Here is the fixed core of a small outrunner motor for a racing drone. Heights are from the arm's top face.

Four M3 screws on a 16 mm circle come up through the arm and stand 3 mm above it. The wound stator has an 11 mm bore, is 6 mm high and starts at 7 mm; its coils hang 1.6 mm lower and begin 6.7 mm from the axis. The bell turns outside it, 28.6 mm across, with its lower rim at 6.1 mm.

The shaft runs in two 684ZZ bearings (4 x 9 x 4 mm), with C3 play to allow for a press fit. Its shoulder rests on the upper one at 13.5 mm. Under the lower one, whose bottom face is at 2.5 mm, it carries an O-ring, a 6 mm washer and a screw. The screw's head ends 0.2 mm below the arm's top face, in a 7 mm hole through the arm.

The propeller pulls the shaft up with 14.5 N at 30,000 rpm, and the stator's reaction is 0.2 N m at most. The core reaches about 70 °C. Yearly: 1,600.

Both bearing seats must share one axis, so the base is turned, in aluminium 7075-T6; the foot's outline is milled afterwards.

The bearings sit at opposite ends of the tube, 7 mm between centres, with a 3 mm web between them. Thrust draws the lower bearing up against that web, so the press fit doesn't carry it. The seats are 8.986 mm. Warming by 50 °C opens aluminium against steel by about 0.005 mm on 9 mm, so part of the 0.014 mm tightness remains.

The stator is bonded on a 10.96 mm tube and stands on a 12.4 mm shoulder, which stays inside the coils. The glue sees 200 N mm / (π x 11 x 6 x 5.5 mm³) = 0.18 MPa. A wall of 1 mm remains round the upper bearing.

The foot is 3 mm thick, to match the screws: a round middle with four lugs, tapped M3. Below the lower bearing the bore stays open for the washer and screw.

The part in FreeCAD (millimetres):

```python
"""Motor base."""

import math
import FreeCAD as App
import Part
from FreeCAD import Vector

MOTOR_PCD = 16  # standard 16 x 16 M3 motor foot
FOOT_T, LUG_R, FOOT_HUB_R = 3, 2.7, 7
STATOR_BORE = 11
STATOR_Z = 7
BEARING_D = 9
BEARING_W = 4
BEARING_Z, BEARING_SEAT_D = (2.5, 9.5), BEARING_D - 0.014  # a press fit in the tight part of N7, as the aluminium grows when warm
TUBE_TOP, TUBE_SHOULDER_D, TUBE_WEB_D = BEARING_Z[1] + BEARING_W, 12.4, 7.8
GLUE = 0.04  # on a diameter


def polar(r, angle):
    return r * math.cos(math.radians(angle)), r * math.sin(math.radians(angle))


def turned(points):
    """A round piece from its half section (radius, z)."""
    corners = [Vector(r, 0, z) for r, z in points]
    face = Part.Face(Part.makePolygon(corners + corners[:1]))
    return face.revolve(Vector(0, 0, 0), Vector(0, 0, 1), 360)


FOOT_HOLES = [polar(MOTOR_PCD / 2, 45 + 90 * k) for k in range(4)]

seat, web, tube, lead = BEARING_SEAT_D / 2, TUBE_WEB_D / 2, (STATOR_BORE - GLUE) / 2, 0.3
lower, upper = BEARING_Z[0] + BEARING_W, BEARING_Z[1]

# One lug along +x, with the fillets to the hub and the hub's arc to the next lug
fillet_r = 2.2
fillet_y = LUG_R + fillet_r
fillet_x = math.sqrt((FOOT_HUB_R + fillet_r) ** 2 - fillet_y ** 2)
fillet_angle = math.degrees(math.atan2(fillet_y, fillet_x))
mid_x, mid_y = polar(fillet_r, (180 + fillet_angle + 270) / 2)
lug_end = MOTOR_PCD / 2

hub_a = Vector(*polar(FOOT_HUB_R, -fillet_angle), 0)
hub_b = Vector(*polar(FOOT_HUB_R, fillet_angle), 0)
hub_mid = Vector(*polar(FOOT_HUB_R, 45), 0)
hub_next = Vector(*polar(FOOT_HUB_R, 90 - fillet_angle), 0)
side_a, side_b = Vector(fillet_x, -LUG_R, 0), Vector(fillet_x, LUG_R, 0)
end_a, end_b = Vector(lug_end, -LUG_R, 0), Vector(lug_end, LUG_R, 0)

lug = [
    Part.Arc(hub_a, Vector(fillet_x + mid_x, -fillet_y - mid_y, 0), side_a).toShape(),
    Part.LineSegment(side_a, end_a).toShape(),
    Part.Arc(end_a, Vector(lug_end + LUG_R, 0, 0), end_b).toShape(),
    Part.LineSegment(end_b, side_b).toShape(),
    Part.Arc(side_b, Vector(fillet_x + mid_x, fillet_y + mid_y, 0), hub_b).toShape(),
    Part.Arc(hub_b, hub_mid, hub_next).toShape(),
]
edges = [e.rotated(Vector(0, 0, 0), Vector(0, 0, 1), 45 + 90 * k) for k in range(4) for e in lug]
foot = Part.Face(Part.Wire(edges)).extrude(Vector(0, 0, FOOT_T))
for x, y in FOOT_HOLES:
    foot = foot.cut(Part.makeCylinder(1.5, FOOT_T + 2, Vector(x, y, -1)))  # M3

base = foot.fuse(turned([(0, FOOT_T), (TUBE_SHOULDER_D / 2, FOOT_T), (TUBE_SHOULDER_D / 2, STATOR_Z), (tube, STATOR_Z), (tube, TUBE_TOP - lead), (tube - lead, TUBE_TOP), (0, TUBE_TOP)]))
base = base.cut(turned([(0, 0), (seat + lead, 0), (seat, lead), (seat, lower), (web, lower), (web, upper), (seat, upper), (seat, TUBE_TOP - lead), (seat + lead, TUBE_TOP), (0, TUBE_TOP)]))

result = base.removeSplitter()
Part.show(result)
```
